- Fork of a stabilised camera turret: it hangs from the pan motor and carries the camera ball. Datum: the ball's centre.
- Ball: 121 mm diameter, cut flat to 80 wide, about 0.4 kg; 16 N at 4 g. It tilts from 20° up to 90° down. A thermal camera 18 above centre looks forward.
- Pan rotor: face at height 83, four M3 on a 30 circle. A 19 mm sponge coupling sits in the middle.
- Left: tilt motor inside the ball, face 41 from centre, three M2.5 on a 24 circle; its lead leaves that face 12 above the tilt axis.
- Right: hollow axle, 14.5 pilot, flange seat 47 from centre, three 2.2 tapping screws on a 21 circle. A 3 mm stop pin at radius 19.5, straight ahead of the tilt axis, runs in a groove of the ball.
- Room: wall 67 behind the pan axis, ceiling at 59, opening 96 round the neck. Leave 4 mm for sway.
- Leads run inside from pan axis to both sides. Outdoors.
- 40 a year.

Leads have to run from the pan axis down both sides, so the fork is a hollow shell. PA12 powder printing makes it in one piece, with 1.6 mm outer walls and 3 mm where motors bolt on.

The sway sets the outside: hood radius 63 with its top at 55, and a neck of radius 44, each 4 mm inside its room. The ball gets 1 mm at each flat and 1.5 mm round its sphere.

The left cheek is a plain 3 mm wall for the tilt motor. The right one has a boss 6 mm thick, which puts the axle's flange at 47 and gives its tapping screws depth. The stop pin has its own small boss there.

A 50 mm opening in each cheek's outer face gives access to screws and leads, with two bosses for a cover's screws. Four 7.5 mm passages let a driver reach the pan screws from below. A notch 36 mm wide in the hood's front edge clears the thermal camera's line of sight up to the full 20°. There the notch's edge stands about 10° above that line, so a picture that reaches higher shows the hood.

Each cheek is closed for 13 mm below its opening, and the cover has no seal, so rain would stand in it. A 3 mm hole through the cheek's lowest point, 46 from centre, drains it.

The model, in FreeCAD:

```python
"""Yoke."""

import math
import FreeCAD as App
import Part
from FreeCAD import Vector

PRINT_FIT = 0.3  # what a printed hole is larger than the part in it
LEAD_IN = 0.5
PRINT_WALL = 1.6
CLEAR = {2: 2.4, 2.5: 2.9, 3: 3.4, 4: 4.5, 8: 8.2}  # clearance holes by screw size
PILOT = {2.2: 1.7, 2.9: 2.3}  # pilot holes for tapping screws
BALL_R = 60.5
YOKE_R, YOKE_TOP, NECK_R, NECK_TOP, HOOD_Z = 63, 55, 44, 83, 36
CHEEK_R = 40
CHEEK_IN = 41
CHEEK_OUT = 53.5
CHEEK_WALL = 3
CHEEK_SCREW_Z = 23
COUPLING_D = 19
PAN_ROTOR_PCD = 30
TILT_STATOR_PCD = 24
TILT_BEARING = (12, 21, 5)
AXLE_FLANGE = (28, 2)
AXLE_PCD = 21
AXLE_BOSS = 6
HOOD_NOTCH = (36, 48)  # width, and height of its top above the ball's centre; the thermal camera looks up through it
STOP_R = 19.5
STOP_PIN = (3, 10)
DRAIN, DRAIN_Y = 3, 46  # hole in the floor of each cheek: diameter, and distance from the ball's centre
SIDES = (1, -1)
X_AXIS, Z_AXIS = Vector(1, 0, 0), Vector(0, 0, 1)


def seat(d, depth):
    """The room of a hole with a lead-in, down from z = 0."""
    hole = Part.makeCylinder(d / 2, depth - LEAD_IN, Vector(0, 0, -depth))
    return hole.fuse(Part.makeCone(d / 2, d / 2 + 2 * LEAD_IN, 2 * LEAD_IN, Vector(0, 0, -LEAD_IN)))


def circle_of(count, pcd, start=0):
    return [(pcd / 2 * math.cos(a), pcd / 2 * math.sin(a)) for a in (math.radians(start + 360 * k / count) for k in range(count))]


def cylinder_on(place, radius, height, x=0, y=0, z=0):
    """A cylinder along the z of a place, from a point given in its frame."""
    return Part.makeCylinder(radius, height, Vector(x, y, z)).transformed(place.toMatrix())


PAN_ROTOR_SCREWS = circle_of(4, PAN_ROTOR_PCD, 45)
TILT_STATOR_SCREWS = circle_of(3, TILT_STATOR_PCD)
AXLE_SCREWS = circle_of(3, AXLE_PCD)
LEFT_CHEEK, RIGHT_CHEEK = (App.Placement(Vector(0, side * CHEEK_IN, 0), App.Rotation(X_AXIS, -90 * side)) for side in SIDES)  # inner faces, with z outward
CAP_SCREWS = [(0, CHEEK_SCREW_Z), (0, -CHEEK_SCREW_Z)]
STOP = RIGHT_CHEEK * App.Placement(Vector(STOP_R, 0, AXLE_BOSS), App.Rotation())  # a dowel in the cheek runs in a groove of the ball, so that the leads can't be wound up
TILT_LEAD = (0, -12)
AXLE_PILOT = TILT_BEARING[0] + 2.5


def yoke_form(inset):
    """Neck, hood and two cheeks; with an inset, the room inside them."""
    wall = CHEEK_WALL * bool(inset)
    inner = CHEEK_IN + wall
    radius, top, neck_top = YOKE_R - inset, YOKE_TOP - inset, NECK_TOP - wall
    bowl = Part.makeSphere(radius, Vector(0, 0, 0), Z_AXIS, -90, 0, 360)
    drum = Part.makeCylinder(radius, top)
    drum.rotate(Vector(0, 0, 0), Z_AXIS, 90)  # its seam falls outside the cheeks
    neck = Part.makeCylinder(NECK_R - inset, neck_top - top, Vector(0, 0, top))
    form = bowl.multiFuse([drum, neck])

    r, w, out, hood = CHEEK_R - inset, 1.5 * YOKE_R, CHEEK_OUT - inset, HOOD_Z + inset
    outline = Part.makePolygon([Vector(x, -out, z) for x, z in (
        (r, 0), (r, hood), (w, hood), (w, hood + NECK_TOP),
        (-w, hood + NECK_TOP), (-w, hood), (-r, hood), (-r, 0))])
    arc = Part.Arc(Vector(-r, -out, 0), Vector(0, -out, -r), Vector(r, -out, 0)).toShape()
    section = Part.Face(Part.Wire(outline.Edges + [arc]))
    form = form.common(section.extrude(Vector(0, 2 * out, 0)))

    form = form.cut(Part.makeBox(3 * YOKE_R, 2 * inner, 2 * YOKE_R, Vector(-1.5 * YOKE_R, -inner, hood - 2 * YOKE_R)))
    notch = HOOD_NOTCH[0] + 2 * inset
    form = form.cut(Part.makeBox(YOKE_R, notch, YOKE_R, Vector(YOKE_R / 2, -notch / 2, HOOD_NOTCH[1] + inset - YOKE_R)))
    return form.cut(ball_form(BALL_R + 1.5 + inset, inner)).removeSplitter()


def ball_form(radius, half):
    ball = Part.makeSphere(radius)
    ball.Placement = App.Placement(Vector(0, 0, 0), App.Rotation(X_AXIS, 90) * App.Rotation(Z_AXIS, 180))
    return ball.common(Part.makeBox(4 * YOKE_R, 2 * half, 4 * YOKE_R, Vector(-2 * YOKE_R, -half, -2 * YOKE_R)))


part = yoke_form(0).cut(yoke_form(PRINT_WALL))

for cheek in (LEFT_CHEEK, RIGHT_CHEEK):
    part = part.cut(cylinder_on(cheek, CHEEK_SCREW_Z + 2, YOKE_R, z=CHEEK_WALL))
    part = part.multiFuse([cylinder_on(cheek, 3, CHEEK_OUT - CHEEK_IN - CHEEK_WALL, x, y, CHEEK_WALL) for x, y in CAP_SCREWS]).removeSplitter()
    part = part.cut([cylinder_on(cheek, PILOT[2.2] / 2, YOKE_R, x, y, CHEEK_WALL) for x, y in CAP_SCREWS])

part = part.cut([cylinder_on(LEFT_CHEEK, CLEAR[2.5] / 2, CHEEK_WALL, x, y) for x, y in TILT_STATOR_SCREWS])
part = part.cut(cylinder_on(LEFT_CHEEK, 3.5, CHEEK_WALL, *TILT_LEAD))

part = part.fuse(cylinder_on(RIGHT_CHEEK, AXLE_FLANGE[0] / 2 + 1, AXLE_BOSS)).removeSplitter()
axle_seat = seat(AXLE_PILOT + PRINT_FIT, AXLE_BOSS)
axle_seat.translate(Vector(0, 0, AXLE_BOSS))
part = part.cut(axle_seat.transformed(RIGHT_CHEEK.toMatrix()))
part = part.cut([cylinder_on(RIGHT_CHEEK, PILOT[2.2] / 2, AXLE_BOSS, x, y) for x, y in AXLE_SCREWS])

part = part.fuse(cylinder_on(STOP, STOP_PIN[0] + 0.5, AXLE_BOSS, z=-AXLE_BOSS)).removeSplitter()
part = part.cut(cylinder_on(STOP, (STOP_PIN[0] + PRINT_FIT) / 2, AXLE_BOSS, z=-AXLE_BOSS))

part = part.cut(Part.makeCylinder((COUPLING_D + PRINT_FIT) / 2, CHEEK_WALL, Vector(0, 0, NECK_TOP - CHEEK_WALL)))
for x, y in PAN_ROTOR_SCREWS:
    part = part.cut(Part.makeCylinder(CLEAR[3] / 2, CHEEK_WALL, Vector(x, y, NECK_TOP - CHEEK_WALL)))
    part = part.cut(Part.makeCylinder(3.75, NECK_TOP / 2, Vector(x, y, NECK_TOP / 2 - 2 * CHEEK_WALL)))  # for the driver
for side in SIDES:
    part = part.cut(Part.makeCylinder(DRAIN / 2, 4 * PRINT_WALL, Vector(0, side * DRAIN_Y, -CHEEK_R - 2 * PRINT_WALL)))  # lets rain out of the cheeks

result = part.removeSplitter()
Part.show(result)
```
